This is the front half of the cover round a robot's right shoulder; a rear half meets it on the arm's middle plane and brings two M3 screws. Measure from the roll axis, which runs fore and aft through the shoulder. The cover moves with the arm, from 10° inward to 130° raised, while a drum of 48 mm radius, reaching 38 mm forward, stays still. From the drum a neck runs to the torso, 38 mm wide fore and aft and 22 mm high, its middle 18 mm below the axis. Drum, neck and cover swing fore and aft together on the torso. In front of the drum a cheek and its cable reach 57.5 mm forward. A metal rib, 18.6 mm thick on the middle plane, has screw holes at ±44 mm, 68 mm down. The upper arm's cover begins 108.5 mm down as a near-round of 98 mm and twists. Light touch only; 200 a year.

Seen from the moving cover, the neck sweeps from the torso's side up over the top as the arm rises. The shell must be open along that whole path. I cut a notch from 52 mm below the axis on the inner side, over the top, to about 45° on the outer side.

The notch goes only 39.5 mm forward, 1.5 mm past the drum. Beyond that the front stays closed and hides the cheek. Its face lies 61 mm forward; with a 2.5 mm wall the inside is at 58.5 mm, 1 mm clear of the cable.

PC-ABS, moulded and painted, gives this rounded shape with its bosses in one shot. Two bosses reach back to the rib and hold M3 inserts, so no screw shows from the front. Below, the section runs into the upper arm's near-round and ends 1 mm above it, so the seam stays even as the arm twists.

CAD program (CadQuery, mm):

```python
"""Right shoulder front."""

import math
import cadquery as cq

UPPER_SEAM = 108
INSERT_LONG = {3: 4, 4: 6}
WALL = 2.5
SEAM = 0.3
SHOULDER_SKIN = [(-55, 56, 61, 3.4), (8, 56, 61, 3.4), (45, 53, 58, 2.7), (80, 51, 55, 2.4), (UPPER_SEAM - 0.5, 49, 49, 2.1)]
SHOULDER_HALF = 38
SHOULDER_BOLTS, SHOULDER_RIB = [(x, -68) for x in (-44, 44)], 9.3
FAR = 900
DOWN_Y = cq.Plane((0, 0, 0), (0, 0, -1), (0, 1, 0))


def section(x, half, deep, n, mid, slope):
    """The outline across X at x, below mid. n: 2 an ellipse, 6 nearly square. It leans in from mid by slope, the draft."""
    high = -deep - mid
    lean = min(slope * abs(high), 0.6 * half)
    turns = [k * math.pi / 400 for k in range(401)]
    rise = [abs(math.sin(t)) ** (2 / n) if 0 < k < 400 else 0 for k, t in enumerate(turns)]
    fine = [((half - lean * r) * math.copysign(abs(math.cos(t)) ** (2 / n), math.cos(t)), mid + high * r) for t, r in zip(turns, rise)]
    run = [0]
    for a, b in zip(fine, fine[1:]):
        run.append(run[-1] + math.dist(a, b))
    points = [fine[0]]
    for k in range(1, 12):
        s = run[-1] * k / 12
        i = sum(r <= s for r in run) - 1
        f = (s - run[i]) / (run[i + 1] - run[i])
        points.append(tuple(a + (b - a) * f for a, b in zip(fine[i], fine[i + 1])))
    points.append(fine[-1])
    ways = [cq.Vector(0, -lean, sign * high).normalized() * (run[-1] / 12) for sign in (1, -1)]
    curve = cq.Edge.makeSpline([cq.Vector(x, *p) for p in points], tangents=ways, parameters=list(range(13)), scale=False)
    line = cq.Edge.makeLine(cq.Vector(x, -half, mid), cq.Vector(x, half, mid))
    return cq.Wire.assembleEdges([curve, line])


def rounded(row, depth):
    """Rows that close an end over depth, as a barrel about Z."""
    x, half, deep, n = row
    rows = []
    for f in (0.12, 0.2, 0.3, 0.4, 0.5, 0.6, 0.7, 0.8, 0.87, 0.93, 0.97, 0.99, 1):
        fz = (1 - (1 - f * f) ** (n / 2)) ** (1 / n)
        rows.append((x + depth * (1 - math.sqrt(1 - f * f)), half * f, deep * fz, n))
    return rows


def even(rows):
    """Rows at even steps, on curves that pass through the given ones and never overshoot them."""
    steps = [math.hypot(b[0] - a[0], max(abs(v - u) for u, v in zip(a[1:3], b[1:3]))) for a, b in zip(rows, rows[1:])]
    rates = [[(v - u) / h for u, v in zip(a, b)] for a, b, h in zip(rows, rows[1:], steps)]
    slopes = [rates[0], *([2 * p * q / (p + q) if p * q > 0 else 0 for p, q in zip(a, b)] for a, b in zip(rates, rates[1:])), rates[-1]]
    out, count = [], min(max(round(sum(steps) / 12), 10), 40)
    for i in range(count):
        s, k = i * sum(steps) / (count - 1), 0
        while k < len(steps) - 1 and s > steps[k]:
            s, k = s - steps[k], k + 1
        t, h = s / steps[k], steps[k]
        out.append([(1 + 2 * t) * (1 - t) ** 2 * a + t * (1 - t) ** 2 * h * p + t * t * (3 - 2 * t) * b + t * t * (t - 1) * h * q for a, b, p, q in zip(rows[k], rows[k + 1], slopes[k], slopes[k + 1])])
    return out


def neighbours(rows):
    return [(rows[max(k - 1, 0)], rows[min(k + 1, len(rows) - 1)]) for k in range(len(rows))]


def laid(rows, wall, start):
    if wall:
        rows = [
            (r[0], *(r[i] - wall * math.hypot(1, (b[i] - a[i]) / (b[0] - a[0])) for i in (1, 2)), r[3])
            for r, (a, b) in zip(rows, neighbours(rows))
        ]
        rows[-1] = (rows[-1][0] + 1, *rows[-1][1:])
    first = (rows[0][0] + wall, *rows[0][1:])
    return even(rounded(first, start - wall) + rows[1:])


def body(rows, wall=0.0, start=55, draft=1.5):
    """A smooth solid down through rows (x, half, deep, n); with wall, the room inside it."""
    rows = laid(rows, wall, start)
    mid = 1 if wall else 0
    sections = []
    for r, (a, b) in zip(rows, neighbours(rows)):
        steep = min(math.hypot(1, abs(b[1] - a[1]) / (b[0] - a[0])), 4)
        wire = section(*r, mid, math.tan(math.radians(draft)) * steep)
        sections.append(wire.moved(cq.Location(DOWN_Y)))
    return cq.Workplane(obj=cq.Solid.makeLoft(sections))


def insert_boss(m, length, draft=0.6):
    """A boss for a heat-set insert, with its tip at the origin."""
    seat_deep = INSERT_LONG[m] + 0.5
    lean = math.tan(math.radians(draft))
    hole, outside = (m + 1) / 2, m + 1
    return (
        cq.Workplane("XY")
        .polyline([
            (hole, 0),
            (outside, 0),
            (outside + length * lean, -length),
            (hole - (length - seat_deep) * lean, -length),
            (hole, -seat_deep),
        ])
        .close()
        .revolve(360, (0, 0, 0), (0, 1, 0))
    )


def cut(grow):
    return [(0, 0), (70 + grow, 72 - grow), (0, 120), (-120, 120), (-120, -52 - grow), (-30, -52 - grow)]


def make_left_shoulder_front():
    room = body(SHOULDER_SKIN, WALL)
    boss = insert_boss(3, 55)
    for x, z in SHOULDER_BOLTS:
        room = room.cut(boss.translate((x, -SHOULDER_RIB, z)))

    behind = cq.Workplane("XY").box(2 * FAR, FAR, 2 * FAR, centered=(True, False, True)).translate((0, -SEAM, 0))
    notch = (
        cq.Workplane("XZ", origin=(0, 2, 0))
        .polyline(cut(3))
        .close()
        .workplane(offset=2 + SHOULDER_HALF + 1.5)
        .polyline(cut(0))
        .close()
        .loft(ruled=True)
    )
    return body(SHOULDER_SKIN).cut(room, clean=False).cut(behind, clean=False).cut(notch, clean=False)


result = make_left_shoulder_front().mirror("YZ")
```
